- Keeps water out of a pool robot's push button while a thumb works it through the boot.
- Datum: the flat seat round the switch, z = 0.
- Switch: plunger 4 mm across, top at z = 8, needs 10 N. Its nut is 10 mm across flats and 2 mm high.
- A rigid ring clamps the boot's foot: 18.1 mm bore, with a lip that reaches in to 14.8 mm and has its underside at z = 2.
- At 3 m depth the water must neither leak in nor press the button.
- Chlorine, sun and sun cream. 40,000 a year.

At 3 m the water presses with 0.029 MPa. On a boot about 12 mm across inside that makes 3 N, well under the switch's 10 N, so depth alone does not press the button.

Silicone keeps its spring in sun and chlorine. The foot is a flange 2.5 mm thick; under the ring's lip it is squeezed to 2 mm, or 20%, which seals it on the seat. At 16.8 mm across it leaves room in the ring's bore for the rubber to spread.

The inside clears the nut's corners and ends 0.1 mm above the plunger, so there is hardly any dead travel. The side wall is about 1 mm thick and folds easily. The crown is 1.7 mm thick where the thumb pushes.

It is pressed from a charge in a mould parted under the flange, and a plug forms the hollow.

The model, in build123d:

```python
"""Button boot."""

from build123d import *

BOOT_FLANGE = 2.5


def outline(points, plane=Plane.XY):
    """A closed sketch through the points; a pair (through, to) is an arc."""
    with BuildSketch(plane) as sketch:
        with BuildLine():
            here = points[0]
            for step in [*points[1:], points[0]]:
                if isinstance(step[0], tuple):
                    ThreePointArc(here, *step)
                    here = step[1]
                elif step != here:
                    Line(here, step)
                    here = step
        make_face()
    face = sketch.sketch.face()
    return face if face.normal_at().dot(plane.z_dir) > 0 else -face


def turn(points, mode=Mode.ADD):
    """Revolves a profile of (r, z) about z."""
    revolve(outline(points, Plane.XZ), Axis.Z, mode=mode)


with BuildPart() as boot:
    turn([(6.1, 0), (8.4, 0), (8.4, BOOT_FLANGE), (7.1, BOOT_FLANGE), (6.8, 6.4), ((5.8, 8.7), (3.5, 9.8)), (0, 9.8), (0, 8.1), (3.3, 8.1), ((5, 7.6), (5.8, 6.2))])

result = boot.part
```
